We need the floor under the pilot's feet in a small passenger multicopter.

Datum: centre line, x aft from the rotor centre. The floor lies at z = 440 on two keel flanges, each flat from 45 to 72 mm from the middle, from x -1380 to -240. M6 nuts in the flanges, at y ±58, take the console (x -1362, -1190), control stick (-813, -671) and seat (-608, -262). Foot rests need M6 holes at y ±135, x -1207 and -965. Cable bundles up to 30 mm thick rise at x -1336 and -742.

Ribs 30 mm wide support the floor outboard at x -1150, -800 and -450. The cabin skin's inner face is about 246 mm from the middle at the front, 292 at x -900 and 256 at the rear, give or take a few millimetres.

Someone boarding puts 600 N on one foot. Ten a year.

The floor is a flat panel with many holes, so I cut it by laser from 6 mm plywood. Plywood is light and stiff for its mass, and it glues well to the ribs.

Between ribs the clear span is 320 mm. A 250 mm foot carrying 600 N there gives 600 x (320 / 4 - 250 / 8) = 29 N m. Counting a strip 150 mm wide, that is about 33 MPa. Birch plywood can carry it, but the grain should run fore and aft.

The seat, console and stick sit directly over the keel flanges. Their screws squeeze the wood between metal and foot, so the loads pass through it and don't bend it. All sixteen screw holes are 6.6 mm, and the two cable holes are 36 mm.

The edge follows the cabin about 15 mm inside the skin, which leaves room for the skin's scatter. The corners overhang the ribs and need a load test.

The part in build123d (millimetres):

```python
"""Front floor."""

import math
from bisect import bisect
from functools import cache
from build123d import *

SIDES = (-1, 1)
CLEAR = {3: 3.4, 4: 4.5, 5: 5.5, 6: 6.6, 8: 8.5, 10: 10.5}  # clearance holes for screws


def outline(corners, grow=0):
    """A face through corners (u, v) or (u, v, radius), listed anticlockwise, grown all round."""
    points, arcs = [Vector(c[0], c[1]) for c in corners], []
    for k, corner in enumerate(corners):
        come, go = (points[k] - points[k - 1]).normalized(), (points[(k + 1) % len(points)] - points[k]).normalized()
        turn = math.atan2(come.cross(go).Z, come.dot(go))
        out = Vector(come.Y + go.Y, -come.X - go.X).normalized()
        tip = points[k] + out * (grow / math.cos(turn / 2))
        radius = max(corner[2] + grow * math.copysign(1, turn), 0) if any(corner[2:]) else 0
        leg, sag = radius * abs(math.tan(turn / 2)), math.copysign(radius / math.cos(turn / 2) - radius, turn)
        arcs.append((tip - come * leg, tip - out * sag, tip + go * leg))
    edges = []
    for before, arc in zip([arcs[-1], *arcs], arcs):
        if (arc[0] - before[2]).length > 1e-6:
            edges.append(Edge.make_line(before[2], arc[0]))
        if (arc[0] - arc[2]).length > 1e-6:
            edges.append(Edge.make_three_point_arc(*arc))
    return Face(Wire(edges))


SKIN = [(-1880, 0, 552, 552, 552), (-1850, 62, 495, 638, 552), (-1700, 162, 414, 824, 554), (-1400, 276, 342, 1064, 592), (-900, 370, 297, 1306, 735),
        (-450, 402, 308, 1420, 835), (0, 405, 374, 1444, 895), (450, 368, 470, 1408, 935), (800, 284, 622, 1318, 975), (1165, 145, 868, 1188, 1028)]
NOSE_X = SKIN[0][0]
FULLNESS = 0.03  # how far the sections stand outside an ellipse at their shoulders


def fair(knots, values):
    """A natural cubic spline through the values."""
    n, h = len(knots), [b - a for a, b in zip(knots, knots[1:])]
    bend = [0.0] * n
    for _ in range(60):
        for i in range(1, n - 1):
            turn = (values[i + 1] - values[i]) / h[i] - (values[i] - values[i - 1]) / h[i - 1]
            bend[i] = (6 * turn - h[i - 1] * bend[i - 1] - h[i] * bend[i + 1]) / (2 * (h[i - 1] + h[i]))

    def curve(s):
        i = min(max(bisect(knots, s) - 1, 0), n - 2)
        b = (s - knots[i]) / h[i]
        a = 1 - b
        return a * values[i] + b * values[i + 1] + ((a ** 3 - a) * bend[i] + (b ** 3 - b) * bend[i + 1]) * h[i] ** 2 / 6
    return curve


SKIN_LINES = [fair([math.sqrt(row[0] - NOSE_X) for row in SKIN], [row[k] for row in SKIN]) for k in range(1, 5)]


def skin(s, t):
    """A point of the skin. s: the root of the distance from the nose; t: radians from the keel toward the right side."""
    half, keel, crown, waist = (line(s) for line in SKIN_LINES)
    full, rise, middle = 1 + FULLNESS * math.sin(2 * t) ** 2, -math.cos(t), (crown + keel) / 2
    return Vector(NOSE_X + s * s, half * full * math.sin(t), middle + (crown - middle) * full * rise + (waist - middle) * (1 - rise * rise))


def under(x, t, depth):
    """The point at station x that lies depth under the skin, and the outward normal there."""
    s = math.sqrt(max(x - NOSE_X - depth, 0.1))
    for _ in range(7):
        out = (skin(s, t + 0.001) - skin(s, t - 0.001)).cross(skin(s + 0.01, t) - skin(s - 0.01, t)).normalized()
        point = skin(s, t) - out * depth
        s += (x - point.X) / (2 * s)
    return Vector(x, point.Y, point.Z), out


@cache
def seat_on(x, z, side):
    """The place where the skin passes x, z on one side; its z points outward."""
    low, high, s = 0, math.pi, math.sqrt(x - NOSE_X)
    for _ in range(24):
        low, high = ((low + high) / 2, high) if skin(s, (low + high) / 2).Z < z else (low, (low + high) / 2)
    point, out = under(x, side * low, 0)
    return Plane(point, x_dir=Vector(1, 0, 0) - out * out.X, z_dir=out).location


BOLT_Y = 58
FLOORS, FLOOR_PLY = [(-1380, -240, 440), (-205, 185, 535)], 6  # from x, to x, underside
SEATS_X, SEAT_BOLTS_X = (-245, 180), (-363, -17)
CONSOLE_BOLTS_X = (-1362, -1190)
STICK_X = -742
STICK_FEET_X = 71
FOOT_X = -985
FOOT_Y = 135
FOOT_BOLTS_X = (-222, 20)
FLOOR_BOLTS_X = [[*CONSOLE_BOLTS_X, STICK_X - STICK_FEET_X, STICK_X + STICK_FEET_X, *(SEATS_X[0] + x for x in SEAT_BOLTS_X)], [SEATS_X[1] + x for x in SEAT_BOLTS_X]]
LOOM_HOLES_X = (-1336, STICK_X)
k = 0

front, back, z = FLOORS[k]
edge = [(x, round(seat_on(x, z, 1).position.Y) - 22, 20 if x in (front, back) else 500) for x in (front + (back - front) * n / (4, 1)[k] for n in range((5, 2)[k]))]
with BuildPart() as floor:
    with BuildSketch(Plane.XY.offset(z)):
        add(outline([(x, -y, r) for x, y, r in edge] + edge[::-1]))
        with Locations([(x, side * BOLT_Y) for x in FLOOR_BOLTS_X[k] for side in SIDES] + [(FOOT_X + x, side * FOOT_Y) for x in FOOT_BOLTS_X for side in SIDES if k == 0]):
            Circle(CLEAR[6] / 2, mode=Mode.SUBTRACT)
        if k == 0:
            with Locations([(x, 0) for x in LOOM_HOLES_X]):
                Circle(18, mode=Mode.SUBTRACT)
    extrude(amount=FLOOR_PLY)

result = floor.part
```
